Rear case of a leg drive: it holds the motor's stator and front rotor bearing, and closes on the reducer. Depths are from its front face.

- Gear case: six M3 screws on a 91 circle, from 0°.
- Reducer ring: 85 outside, reaching depth 8. It centres this case. Twelve M4 heads on a 75 circle, first at 15°, reach depth 12.
- Rotor bearing: 37 outside, depth 11 to 18. A 28.5 hub passes in from the front.
- Stator: 76 outside, core from depth 17.5 to 31. Its windings, 72 across, start at 14.
- Board carrier: a ring 84.06 outside, pressed in from behind against a stop at 31.
- Cap: 98 across, 83.96 spigot, at depth 43; six M2.5 screws on an 89 circle, first at 30°.

The stator reacts 3.3 N m and gets hot; the rink is cold. 8 a year.

Rotor and stator have a narrow air gap, so the bearing seat, the stator's seat and the 85 mouth must be concentric. The two seats are turned from behind in one clamping, together with the 84 bore; the case is then turned round and held true by that bore while the mouth is cut. It is of 6061, which also carries the heat away. The case is 98 outside and 43 long.

A wall divides reducer from motor. It is 3.5 thick, from depth 10 to 13.5, half a millimetre short of the windings. Twelve 8 mm pockets, 2.3 deep, clear the screw heads by 0.3. The bearing sits in a 42 mm hub on this wall, pressed into 36.98.

The stator is centred on a 2.5 mm land of 76.04. Behind it the bore is 76.2, for a glue line of 0.1. The epoxy is cured at 120 °C; on cooling the aluminium shrinks more than the steel core and grips it. The torque is only 3.3 / 0.038 = 87 N at the bond.

From depth 31 the bore is 84, for the board carrier and the cap's spigot.

The part in CadQuery (millimetres):

```python
"""Rear motor housing. Its front face is at z = -33, and depth runs toward -z."""

import math
import cadquery as cq

PITCH = {2.5: 0.45, 3: 0.5}
CAP_HEAD = {4: 7.0}
SLIP, GRIP = 0.04, (0.01, 0.02)  # a spigot is this much under its bore; a pressed bearing is this much tight, under and from 35 across
BEARINGS = {"6805": (25, 37, 7, 22)}
CAP_D = 98
CAP_Z = -76
WALL_Z = -43
WALL_T = 3.5
WALL_HUB_D = 42
HEAD_POCKET = 2.3
FRONT_BEARING_Z = -51
SHOULDER_Z = -50.5
STACK_Z = -64
BOND, STATOR_PILOT = 0.1, 2.5  # the stator's glue line, and the land that centres it. Its epoxy is cured at 120 C, so the housing grips it at every working heat
BOARD_ROOM_D = 84

setback, mouth_d, split_z, case_pcd = 6, 85, -39, 91
spline_pcd, spline_m, stator_d = 75, 4, 76


def pressed(name):
    """Journal, housing bore and width for a bearing that is pressed in."""
    bore, outside, width, _ = BEARINGS[name]
    return bore + GRIP[bore >= 35], outside - GRIP[outside >= 35], width


def polar(r, angle):
    return r * math.cos(math.radians(angle)), r * math.sin(math.radians(angle))


def ring(pcd, count, first=0):
    return [polar(pcd / 2, first + k * 360 / count) for k in range(count)]


CAP_HOLES = ring(89, 6, 30)
case_holes, spline_holes = ring(case_pcd, 6), ring(spline_pcd, 12, 15)


def drill(body, z, points, d, depth):
    """Flat-bottomed holes from height z; a negative depth runs toward -z."""
    return body.cut(cq.Workplane("XY", origin=(0, 0, z)).pushPoints(points).circle(d / 2).extrude(depth))


def tap(body, z, points, m, depth):
    """A blind thread, over a core hole two pitches deeper."""
    body = drill(body, z, points, m, depth)
    return drill(body, z, points, m - PITCH[m], depth + math.copysign(2 * PITCH[m], depth))


def half_section(*corners):
    """Half a turned section from corners (diameter, z), or (diameter, z, chamfer)."""
    spots, points = [cq.Vector(c[0] / 2, c[1], 0) for c in corners], []
    for k, corner in enumerate(corners):
        here, neighbours = spots[k], (spots[k - 1], spots[(k + 1) % len(spots)])
        points += [here + (n - here).normalized() * corner[2] for n in neighbours] if len(corner) > 2 else [here]
    return cq.Workplane("XZ").polyline([(p.x, p.y) for p in points]).close()


bearing_d, bearing_w = pressed("6805")[1:]
split, lip = split_z + setback, FRONT_BEARING_Z + bearing_w
glued, pilot, land = stator_d + 2 * BOND, stator_d + SLIP, SHOULDER_Z - STATOR_PILOT

part = half_section(
    (mouth_d, split, 0.4), (CAP_D, split, 0.4), (CAP_D, CAP_Z, 0.4),
    (BOARD_ROOM_D, CAP_Z, 0.4), (BOARD_ROOM_D, STACK_Z),
    (glued, STACK_Z, 0.4), (glued, land - 0.5), (pilot, land), (pilot, SHOULDER_Z),
    (bearing_d, SHOULDER_Z, 0.4), (bearing_d, lip), (bearing_d - 4, lip),
    (bearing_d - 4, WALL_Z), (mouth_d, WALL_Z),
).revolve(360, (0, 0, 0), (0, 1, 0))

# room for the stator's end turns
part = part.cut(
    cq.Workplane("XY", origin=(0, 0, SHOULDER_Z))
    .circle(stator_d / 2 - 1.5)
    .circle(WALL_HUB_D / 2)
    .extrude(WALL_Z - WALL_T - SHOULDER_Z)
)
part = drill(part, WALL_Z, spline_holes, CAP_HEAD[spline_m] + 1, -HEAD_POCKET)
part = tap(part, split, case_holes, 3, -6)
part = tap(part, CAP_Z, CAP_HOLES, 2.5, 5.5)

result = part
```
